Please design the rear wing of a 110 mm toy formula car. It is there for looks, but children will pick the 20 g car up by it, and the packed car must survive a 1 m drop.

It stands in a channel in the tail, open to the back, and one 1.7 mm tapping screw comes up from below. Take the screw's axis at the channel's floor as the datum; y rearward, z up. The channel is 4.95 mm wide at its floor and its front wall is at y -1.95. The screw reaches 4.8 mm above the floor, the last 1.4 mm of it a point.

Keep clear of the rear wheels (from x ±13.8), the engine cover (ends at y -4.4, 7.8 mm high), the round tail (radius 7 mm about y -6.6, z -1) and its two fins (x ±10.5 to ±11.7, end at y -6.2, 9.2 mm high). Stay within y 15 and z 20. It sits in sunlight for months. We need 50,000 a year.

One injection moulding in light-stabilised ABS does the whole wing, so there is nothing to glue.

A curved plane, 1 mm thick, spans two end plates of 1.25 mm. The wing is 22.9 mm wide over the plates, which leaves more than 2 mm to each tyre. The mould parts along the middle of the plane. Each plate is thickest at the height of the leading edge and thins by 0.6 degrees a face above and below it, for both mould halves to release it. On the inside of each plate under the plane this alone would fail: the plane climbs 3.1 mm toward the tail, and there a face that thinned upward would catch the lower half by up to 0.03 mm. So these inner faces stand furthest in where they meet the plane's underside, and fall back by 0.6 degrees from there down. Behind the trailing edge the parting drops to the height of the leading edge, in line with the backs of the stays, and leaves a step of up to 0.06 mm on each inner face.

Two stays, 1.2 mm thick, carry the plane. They join in a solid foot, 4.8 mm wide and 3.6 mm long, which fits the channel and takes the screw in a 1.3 mm pilot hole. Past the hole's lead-in, the screw's full thread bites over 3.1 mm. One slide from the tail clears the gap between the stays.

The part in build123d (millimetres):

```python
"""Rear wing.

x runs across the car, y from the front axle toward the tail, z up from the ground. The brief's datum lies at y 76.6, z 8.8.
"""

from math import radians, tan
from build123d import *

WALL = 1  # thick enough for the plane to fill
DRAFT = 1
LEAN = tan(radians(DRAFT))
RIB_LEAN = 0.6 * LEAN  # ribs, blades and end plates
LEAD_IN = 0.3
ACROSS = 25  # further out than the wing reaches
PILOT_D = 1.3
TAIL_SCREW_Y = 76.6
WHEELBASE = 70
TYRE_D = 15.6
AXLE_Z = TYRE_D / 2
PLANE = [(71.8, 18.6), (75.7, 19.5), (78.9, 21.7)]  # y, z of its middle line
REAR_PLATE = [(70.9, 15.8), (71.1, 22.5), (79.5, 22.3), (81.3, 19.5), (86.1, 19.6), (86.2, PLANE[0][1]), (86, 9.2), (82, 9.2), (75, 13.4)]
REAR_PLATE_X, REAR_PLATE_T = 10.8, 1.25
PLATE_RIB_Y, PLATE_RIB_Z, PLATE_RIB_H = 74, (14.4, 19), 0.6  # on the inside of each end plate
STAY_X, STAY_Y, STAY_T, STAY_HEEL_R = 1.8, (74.8, 80.5), 1.2, 1.8
FOOT_Z, FOOT_BACK = (AXLE_Z + WALL, 14.2), 2 * TAIL_SCREW_Y - STAY_Y[0]  # the foot joins the stays and takes the tail screw
FRONT_VIEW = Plane.XZ  # sketches of x, z; its normal points to the nose
SIDE_VIEW = Plane.YZ  # sketches of y, z


def at_y(y):
    return FRONT_VIEW.offset(-y)


def mirrored(points):
    """The same points on the far side of the car, in reverse order."""
    return [(-x, *rest) for x, *rest in reversed(points) if x]


def outline(plane, *runs):
    """A face on plane through runs of points: a list is a straight chain, a tuple a smooth curve."""
    with BuildSketch(plane) as face:
        with BuildLine():
            for run, following in zip(runs, runs[1:] + runs[:1]):
                if isinstance(run, tuple):
                    Spline(*run)
                elif len(run) > 1:
                    Polyline(*run)
                if run[-1] != following[0]:
                    Line(run[-1], following[0])
        make_face()
    return face.sketch


def both_sides(shape):
    return [shape, shape.mirror(Plane.YZ)]


def turned(x, y, profile):
    """An upright round body through (radius, z) points."""
    with BuildPart() as part:
        revolve(outline(Plane(origin=(x, y, 0), x_dir=(1, 0, 0), z_dir=(0, -1, 0)), [(0, profile[0][1]), *profile, (0, profile[-1][1])]), Axis((x, y, 0), (0, 0, 1)))
    return part.part


def bore(x, y, diameter, start, end):
    """An upright hole with a lead-in where it starts."""
    r = diameter / 2
    return turned(x, y, [(r + LEAD_IN, start), (r, start + (LEAD_IN if end > start else -LEAD_IN)), (r, end)])


def block(x, y, z, width, length, height, taper=0.6 * DRAFT):
    """A drafted block that stands on z."""
    with BuildPart() as part:
        with BuildSketch(Plane.XY.offset(z)):
            with Locations((x, y)):
                Rectangle(width, length)
        extrude(amount=height, taper=taper)
    return part.part


def blade_section(x, thickness, rows):
    """An upright blade from the front, through (z, gain in thickness on each face)."""
    faces = [[(x + side * (thickness / 2 + gain), z) for z, gain in rows] for side in (1, -1)]
    return outline(at_y(WHEELBASE), faces[0] + faces[1][::-1])


def stay_gap(back):
    """The room between the stays, over and behind the foot; it widens toward the tail."""
    with BuildPart() as part:
        for front, low in ((STAY_Y[0] - 0.3, FOOT_Z[1]), (FOOT_BACK, FOOT_Z[0] - 1)):
            rows = []
            for y in (front, back):
                flare = (y - FOOT_BACK) * LEAN
                half = [(STAY_X - STAY_T / 2 + flare, z) for z in (low - flare, PLANE[-1][1])]
                rows.append(outline(at_y(y), half + mirrored(half)))
            loft(rows)
    return part.part


waist, (front, back) = PLANE[0][1], STAY_Y
trail = (PLANE[2][0] + WALL / 2 - 0.05, PLANE[2][1] - 0.1)  # just inside the trailing edge; the parting drops from here to the waist
with BuildPart() as wing:
    with BuildSketch(SIDE_VIEW):
        with BuildLine(mode=Mode.PRIVATE):
            camber = ThreePointArc(*PLANE)
        SlotArc(camber, WALL)
    extrude(amount=REAR_PLATE_X, both=True)
    # End plates, thickest at the height of the leading edge
    with BuildPart(mode=Mode.PRIVATE) as plate:
        with BuildSketch(SIDE_VIEW.offset(REAR_PLATE_X)) as side_view:
            Polygon(*REAR_PLATE, align=None)
            fillet([v for v in side_view.vertices() if abs(v.Y - waist) > 0.01], 0.5)
        extrude(amount=REAR_PLATE_T, both=True)
        section = blade_section(REAR_PLATE_X, REAR_PLATE_T, [(waist + rise, -abs(rise) * RIB_LEAN) for rise in (-10, 0, 5)])
        extrude(section, ACROSS, dir=(0, 1, 0), mode=Mode.INTERSECT)
        # Under the plane the inner face leans on inward up to the underside, for the lower mould half to release it
        with BuildPart():
            extrude(outline(SIDE_VIEW, [PLANE[0], PLANE[1], trail, (back, waist)]), ACROSS, both=True)
            section = blade_section(REAR_PLATE_X - REAR_PLATE_T / 4, REAR_PLATE_T / 2, [(waist + rise, rise * RIB_LEAN) for rise in (-10, 5)])
            extrude(section, ACROSS, dir=(0, 1, 0), mode=Mode.INTERSECT)
    add(both_sides(plate.part))
    low, high = PLATE_RIB_Z
    add(both_sides(block(REAR_PLATE_X - REAR_PLATE_T / 2, PLATE_RIB_Y, low, 2 * PLATE_RIB_H, WALL, high - low, -0.6 * DRAFT)))
    # Twin stays with round heels, on one foot
    with BuildPart():
        sole = FOOT_Z[0]
        with BuildSketch(SIDE_VIEW) as stay:
            Polygon((front, sole), (front - 0.15, PLANE[1][1] - 0.5), PLANE[1], trail, (back, waist), (back - 0.15, sole), align=None)
            fillet(stay.vertices().group_by(Axis.Y)[0].sort_by(Axis.X)[-1], STAY_HEEL_R)
        extrude(amount=ACROSS, both=True)
        section = blade_section(0, 2 * STAY_X + STAY_T, [(z, (z - FOOT_Z[1]) * RIB_LEAN) for z in (sole, PLANE[2][1])])
        extrude(section, ACROSS, dir=(0, 1, 0), mode=Mode.INTERSECT)
        add([stay_gap(back + 1), bore(0, TAIL_SCREW_Y, PILOT_D, sole, FOOT_Z[1] + 0.2)], mode=Mode.SUBTRACT)

result = wing.part
```
